Two starter batteries stand end to end on the steel deck of a sprayer's engine bay. A clamp strap already holds them down and lengthwise; this part must keep them from wandering sideways.
- Each battery is 238 mm long, 129 mm wide and 203 mm high, and weighs 12 kg.
- The strap's legs come down at the outer ends, 238.5 mm from the middle of the pair, and must reach their bolts freely.
- The deck is 5 mm steel and can be welded to.
- The machine may stand on a slope of 20°, so the pair leans sideways with about 80 N, and it shakes.
- Batteries are lifted in and out by hand. Water must not stand under them.
- 60 a year.

With the strap looking after up, down and lengthwise, two low side walls are enough. I fold them up from one strip of 1.5 mm S235 sheet, laser-cut, and weld the strip to the deck.

The inside width is 130 mm, half a millimetre of play on each side of a battery. The lips end 24 mm above the deck: high enough to catch the case, low enough to lift a battery over. If 80 N pushed at the very top of one lip, the bend would see about 10 MPa.

Both ends stay open, so water runs out. The tray is 456 mm long, 20 mm less than the two batteries together. It therefore ends about 10 mm short of each strap leg, and the legs can lie against the batteries.

The model, in build123d:

```python
"""Battery tray."""

import math
from build123d import *

SKIN = 1.5
STARTER = (238, 129, 203)


def fold(facets, t, r=None):
    """Sheet metal. facets are polygons of its inside, each with an edge on an edge of an earlier one, where it is bent
    with the radius r. The metal lies on the side from which the first polygon runs anticlockwise."""
    r = r or t
    rims = [[Vector(p) for p in facet] for facet in facets]
    sides_of = lambda rim: list(zip(rim, rim[1:] + rim[:1]))
    normal = lambda rim: sum((a.cross(b) for a, b in sides_of(rim)), Vector()).normalized()
    polygon = lambda *points: Face(Wire.make_polygon(points))
    flats, bends = [polygon(*rim) for rim in rims], []
    for child in range(1, len(rims)):
        parent, a, b, p, q = next((k, a, b, p, q) for k in range(child) for a, b in sides_of(rims[k]) for p, q in sides_of(rims[child])
                                  if all(abs((e - a).length + (b - e).length - (b - a).length) < 1e-6 for e in (p, q)))
        way = (b - a).normalized()
        if way.dot(q - p) > 0:
            rims[child].reverse()
        start, end = sorted(way.dot(e - a) for e in (p, q))
        n0, n1 = normal(rims[parent]), normal(rims[child])
        in0, in1, angle = n0.cross(way), way.cross(n1), n0.get_angle(n1)
        outward = n0.dot(in1) < 0
        radius = r if outward else r + t
        back = radius * math.tan(math.radians(angle / 2))
        strip = lambda u0, u1, inward, deep: polygon(*(a + way * u + inward * v for u, v in ((u0, -1), (u1, -1), (u1, deep), (u0, deep))))
        tab = (start > 6 * t, (b - a).length - end > 6 * t)
        flats[parent] -= strip(start if tab[0] else -4 * t, end if tab[1] else (b - a).length + 4 * t, in0, back)
        for u, relieved in zip((start - 1.5 * t, end), tab):  # reliefs beside a flange that ends inside the blank
            if relieved:
                flats[parent] -= strip(u, u + 1.5 * t, in0, back + t)
        flats[child] -= strip(start - 4 * t, end + 4 * t, in1, back)
        bends.append((parent, child, a, way, a + in0 * back, a + in1 * back, start, end, n0, angle, radius, outward))
    for flat, rim in zip(flats, rims):
        extrude(flat.faces()[0], t, dir=normal(rim))
    for parent, child, a, way, line0, line1, start, end, n0, angle, radius, outward in bends:
        for k, line in ((parent, line0), (child, line1)):
            reach = [way.dot(Vector(v) - a) for v in flats[k].vertices() if (Vector(v) - line).cross(way).length < 1e-4]
            start, end = max(start, min(reach)), min(end, max(reach))
        p, q = line0 + way * start, line0 + way * end
        revolve(polygon(p, q, q + n0 * t, p + n0 * t), Axis(line0 + n0 * (-radius if outward else radius), way if outward else -way), angle)


def folded_strip(path, width, t, plane=Plane.XY, r=None):
    """A strip bent along a path in a plane; the metal lies to the right of the path."""
    z0, z1 = width if isinstance(width, tuple) else (-width / 2, width / 2)
    fold([[plane.from_local_coords(p) for p in ((*a, z0), (*b, z0), (*b, z1), (*a, z1))] for a, b in zip(path, path[1:])], t, r)


v = STARTER[1] / 2 + 0.5
with BuildPart() as tray:
    folded_strip([(-v, 24), (-v, SKIN), (v, SKIN), (v, 24)], 2 * STARTER[0] - 20, SKIN, Plane.YZ)

result = tray.part
```
